Between the drive frame and the plastic chassis of our litter robot there is an 11 mm gap on the right-hand side. This piece fills it and passes the wheel's load upward.

Datum: robot centre in plan, x right, y rear; z = 0 on the frame's flat back, which spans y = ±48. The chassis has its ribbed underside at z = 11 and the underside of its deck at z = 37.5. M6 bolts, tightened to 1 N m, run from frame to deck at (155, 30), (155, −30) and (202, 34). An M10 screw goes up into a spare castor socket at (183.6, −59.6). The pocket round that socket is 52 mm wide and open above, so water can run in.

A kerb blow of 450 N acts upward at x = 254.5. That presses about 760 N on the outer edge and pulls 310 N on the inner bolts. Two needed yearly. Frames vary, so expect to change sizes for each.

Frames differ and only two pieces are needed a year, so I print it in PETG: a changed height or hole costs only a new file.

The base is an 11 mm plate, 71 × 88 mm, reaching out to x = 214 to shorten the wheel's overhang. A round lobe of 28 mm radius carries it past the frame's edge to the M10 screw and covers the socket's pocket. The socket's ribs part the pocket into four chambers: three 5 mm holes drain the two farthest from the frame, but with these alone the other two would hold water up to 24.5 mm deep, where the ribs end. So each of those has a 5 mm hole too, on the same circle of 20 mm radius round the screw, at 10° and 150° from the x axis: the first lies clear of the frame, and the second opens past the frame's edge over 4 of its 5 mm.

The deck is 26.5 mm above the chassis's underside, and bolts would pull it down. So a 13 mm post stands round each M6 hole and meets the deck at 37.5 mm. At 1 N m a bolt clamps with 1 / (0.2 × 0.006) = 830 N; on the post's 98 mm² that is 8.5 MPa.

It prints on its flat underside with the posts upward, without supports. The posts' layers are then only squeezed together.

The part in OpenSCAD (millimetres):

```openscad
// Right adapter.

$fn = 96;

AXLE_Z = 70;
CASTOR_H = 97;  // from the tread to the socket's face
TYRES_PROUD = 5;
DOLLY_Z = CASTOR_H + TYRES_PROUD;  // underside of skirt, ribs and sockets
DECK_H = 31;
DOLLY_WALL = 4.5;
SOCKET_CIRCLE_R = 193;
ADAPTER_ANGLE = 342;
FRAME_TOP = 21;
FRAME_BOLTS = [[155, 30], [155, -30], [202, 34], [202, -34]];
CLEAR_6 = 6.6;  // clearance holes by screw size
CLEAR_10 = 11;
ADAPTER_X = [143, 214];
ADAPTER_HALF = 44;
ADAPTER_LOBE_R = 28;
ADAPTER_T = DOLLY_Z - AXLE_Z - FRAME_TOP;
ADAPTER_POST_D = 13;
ADAPTER_BOLTS = [for (i = [0:2]) FRAME_BOLTS[i]];  // the wall of the castor socket's pocket leaves no room for a post at the fourth hole
ADAPTER_CORNER = 8;
LOBE_HOLES = [10, 150, 210, 270, 330];
LOBE_HOLE_R = 20;
LOBE_HOLE_D = 5;
eps = 0.01;

function polar(radius, degrees) = [radius * cos(degrees), radius * sin(degrees)];

function socket_at(degrees) = polar(SOCKET_CIRCLE_R, degrees);

lobe = socket_at(ADAPTER_ANGLE);

module plate_profile() {
    difference() {
        union() {
            translate([ADAPTER_X[0], -ADAPTER_HALF])
                offset(r = ADAPTER_CORNER) offset(delta = -ADAPTER_CORNER)
                    square([ADAPTER_X[1] - ADAPTER_X[0], 2 * ADAPTER_HALF]);
            translate(lobe) circle(r = ADAPTER_LOBE_R);
        }
        translate(lobe) {
            circle(d = CLEAR_10);
            for (a = LOBE_HOLES)  // drain all four chambers of the pocket
                translate(polar(LOBE_HOLE_R, a)) circle(d = LOBE_HOLE_D);
        }
    }
}

module adapter() {
    post_h = ADAPTER_T + DECK_H - DOLLY_WALL;
    difference() {
        union() {
            linear_extrude(height = ADAPTER_T) plate_profile();
            for (p = ADAPTER_BOLTS)  // posts up to the deck
                translate(p) cylinder(d = ADAPTER_POST_D, h = post_h);
        }
        for (p = ADAPTER_BOLTS)
            translate([p[0], p[1], -eps]) cylinder(d = CLEAR_6, h = post_h + 2 * eps);
    }
}

adapter();
```
